Underneath a bench pad, the cover's cut edge and its staples are in plain sight and could scratch a hand. Design the sheet that hides them.

The pad measures 1,214 x 305 mm with 30 mm corner radii. The cover is folded under it and ends 25 mm in from the outline; the staples are 13 mm in. Twelve more, three to a corner, lie along the cover's pleats, and their outer ends are only 9.6 mm in. Seen from the pad's centre, with x along its length:

- six M10 bolts pass through at x = 0 and ±452, y = ±77.5 mm, into 12 mm holes in the board;
- four bolt heads, 26 mm across, stand up into 30 mm recesses at x = ±421 and ±531, y = 0.

The steel beam and its tabs bear on the sheet, so it must be thin and even. It should not show to somebody standing beside the bench. Number needed: 4,000 a year.

Thin vinyl-coated cloth, 1 mm thick, is enough: the sheet only covers, and the frame clamps it flat against the board. It wipes clean like the rest of the pad.

It is set in 9 mm from the pad's outline, which makes it 1,196 x 287 mm with 21 mm corners. The staples at 13 mm and the cover's edge at 25 mm both lie under it, while its own edge stays hidden from somebody standing beside the bench. At the corners it covers the pleat staples' ends by only 0.6 mm, which is less than staples and sheet stray when placed by hand, so some ends would show. Those twelve staples must go 2 mm further in, with their middles 18 mm from the outline: the sheet then covers their outer ends by 2.6 mm, and their inner ends, 24.4 mm in, still lie on the folded cover.

Six 12 mm holes match the board's holes for the M10 bolts. Four 30 mm holes match the recesses, so the bolt heads pass through freely and do not lift the pad off the beam.

One stroke of a cutting die makes the outline and all ten holes, which keeps them in register. The sheet is glued on last, over both the board and the cover's folded edge.

The part in CadQuery (millimetres):

```python
"""Backing."""

import cadquery as cq

TUBE = 75
POST_PITCH = 952
BOLT_PITCH = 110
TAB_HOLE_AT = 40
TAB_PITCH = 452
PAD_L, PAD_W, PAD_R = 1214, 305, 30
VINYL = 1
BACKING_IN = 9
TEE_HOLE = 12
RECESS_D = 30
SIDES = (-1, 1)
BOLT_PAIR = [side * BOLT_PITCH / 2 for side in SIDES]
BEAM_BOLTS = [side * POST_PITCH / 2 + step for side in SIDES for step in BOLT_PAIR]
TAB_ROWS = (-TAB_PITCH, 0, TAB_PITCH)
PAD_BOLTS = [(row, side * (TUBE / 2 + TAB_HOLE_AT)) for side in SIDES for row in TAB_ROWS]

backing = (
    cq.Workplane("XY")
    .box(PAD_L - 2 * BACKING_IN, PAD_W - 2 * BACKING_IN, VINYL, centered=(True, True, False))
    .edges("|Z")
    .fillet(PAD_R - BACKING_IN)
    .faces(">Z")
    .workplane(origin=(0, 0, 0))
    .pushPoints(PAD_BOLTS)
    .hole(TEE_HOLE)
    .faces(">Z")
    .workplane(origin=(0, 0, 0))
    .pushPoints([(x, 0) for x in BEAM_BOLTS])
    .hole(RECESS_D)
)

result = backing
```
